The handles of a wheeled machine are fixed to its 1.5 mm steel walls by M6 x 12 screws from inside, with heads 10.5 mm across, and this part lies behind the wall at each screw to spread its pull. An operator may pull with 300 N near one end of a handle, so a single screw can get nearly all of it. From the screw's axis the flat inner face is free for 29 mm to either side, for 12 mm up to the nearest fold or flange, and for 44 mm the opposite way. Six screws in a machine make 2,400 pieces a year.

The danger here is a thin wall that bulges round the screw, not a head that tears through. Even in this plate alone the shear round the head is only 300 N / (π x 10.5 x 2 mm²) = 4.5 MPa. So I want stiffness over as wide an area as the room allows.

The plate is 2 mm DC01, 56 x 54 mm, with 4 mm corners. Spot-welded to the wall it makes 3.5 mm of steel. As far as the welds make the two act as one, that is (3.5 / 1.5)³ = 12.7 times as stiff as the wall alone. The screw still has 12 - 3.5 = 8.5 mm left for the handle's thread.

Only 12 mm are free on one side of the screw. The 6.6 mm hole therefore sits 11 mm from that edge, and the plate reaches 43 mm the other way. One outline serves all six places.

It is cut by laser, and powder coated with the wall after welding.

The part in CadQuery (millimetres):

```python
"""Handle doubler. Spreads the pull of a handle's screw over the wall."""

import cadquery as cq

BRACKET = 2
CLEAR = {2.5: 2.9, 3: 3.4, 4: 4.5, 5: 5.5, 6: 6.6}
DOUBLER, DOUBLER_EDGE = (56, 54), 11

result = (
    cq.Workplane("XY")
    .center(0, DOUBLER[1] / 2 - DOUBLER_EDGE)
    .rect(*DOUBLER)
    .extrude(BRACKET)
    .edges("|Z")
    .fillet(4)
    # The M6 screw's clearance hole, on the origin.
    .cut(cq.Workplane("XY").circle(CLEAR[6] / 2).extrude(3, both=True))
)
```
